- Holds a small tail wheel on one side and lets it swivel 30° each way under an aircraft's tail.
- Datum: steering axis, at the top of its bush. The bush reaches 15.5 mm down, and its bore follows this part's size.
- On top of the bush sits a tiller 6 mm thick, locked by a set screw that points forward from its aft side.
- Directly under the bush a collar 6 mm high, locked on the part by a set screw, passes the wheel's upward load to the bush. The tiller keeps the part from dropping out.
- Wheel: 38 mm across, 12 wide, bored to suit, with a 6 mm collar on each side. The ground lies 67 mm below the datum.
- The wheel must trail the steering axis by at least 25 mm to follow by itself.
- Load: 260 N up at the wheel when the tail drops.
- Wet grass and grit.
- 150 a year.

One bent wire can be steering post, arm and axle in turn, with no joint to work loose. I use 5 mm spring steel. The worst place is the side arm, which sees at most 260 x 30 = 7.8 N m of bending and 260 x 25 = 6.5 N m of twist. Together they make about 780 MPa, against a yield near 1,400. In 4 mm wire the same sum gives about 1,530, which is past yield.

The axle lies 48 mm down, which puts the 19 mm wheel radius on the ground, and 30 mm behind the post. The post stays straight to 22 mm below the datum, just past the collar. The wire then steps 25 mm sideways, runs aft and down beside the wheel, and returns across as the axle. All three bends have a 10 mm radius. The axle has 29 mm of straight wire for the wheel and its two collars, which need 24.2.

At the top a flat 0.4 mm deep is ground on the aft side, so the set screw keys the tiller as well as gripping it.

The part in CadQuery (millimetres):

```python
"""Tail fork. The tiller's set screw bears on the flat at its top.

Drawn in the aircraft's frame: X aft, Y to starboard, Z up. The brief's datum lies at X 1705, Y 0, Z -30.
"""

import math
import cadquery as cq

PLAY = 0.1  # between the top of the bush and the tiller
TAIL_COLLAR_LENGTH = 6
TAIL_WIRE, TAIL_BEND, FORK_X, FORK_KNEE, FORK_SIDE, FORK_FLAT = 5, 10, 1705, -62, 25, 0.4
TAIL_WHEEL_X = 1735
TAIL_WHEEL_Z = -78
TAIL_WHEEL_WIDTH = 12
BOSS_FOOT = -44
BUSH_LENGTH = 14
TILLER = 6
FORK_TOP = BOSS_FOOT + BUSH_LENGTH + PLAY + TILLER
TAIL_AXLE_END = TAIL_WHEEL_WIDTH / 2 + TAIL_COLLAR_LENGTH + 2
TAIL_FORK = [
    cq.Vector(FORK_X, 0, FORK_TOP),
    *(cq.Vector(FORK_X, y, FORK_KNEE) for y in (0, FORK_SIDE)),
    *(cq.Vector(TAIL_WHEEL_X, y, TAIL_WHEEL_Z) for y in (FORK_SIDE, -TAIL_AXLE_END)),
]


def make_bent_wire(corners, diameter, radius):
    edges, start = [], corners[0]
    for before, corner, after in zip(corners, corners[1:], corners[2:]):
        come, go = (corner - before).normalized(), (after - corner).normalized()
        reach = radius * math.tan(come.getAngle(go) / 2)
        edges += [
            cq.Edge.makeLine(start, corner - come * reach),
            cq.Edge.makeTangentArc(corner - come * reach, come, corner + go * reach),
        ]
        start = corner + go * reach
    path = cq.Wire.assembleEdges([*edges, cq.Edge.makeLine(start, corners[-1])])
    return (
        cq.Workplane(cq.Plane(corners[0], normal=corners[1] - corners[0]))
        .circle(diameter / 2)
        .sweep(path)
    )


flat = cq.Workplane(
    "XY", origin=(FORK_X + TAIL_WIRE / 2 - FORK_FLAT, 0, FORK_TOP - TILLER)
).box(TAIL_WIRE, TAIL_WIRE, 2 * TILLER, centered=(False, True, False))

result = make_bent_wire(TAIL_FORK, TAIL_WIRE, TAIL_BEND).cut(flat)
```
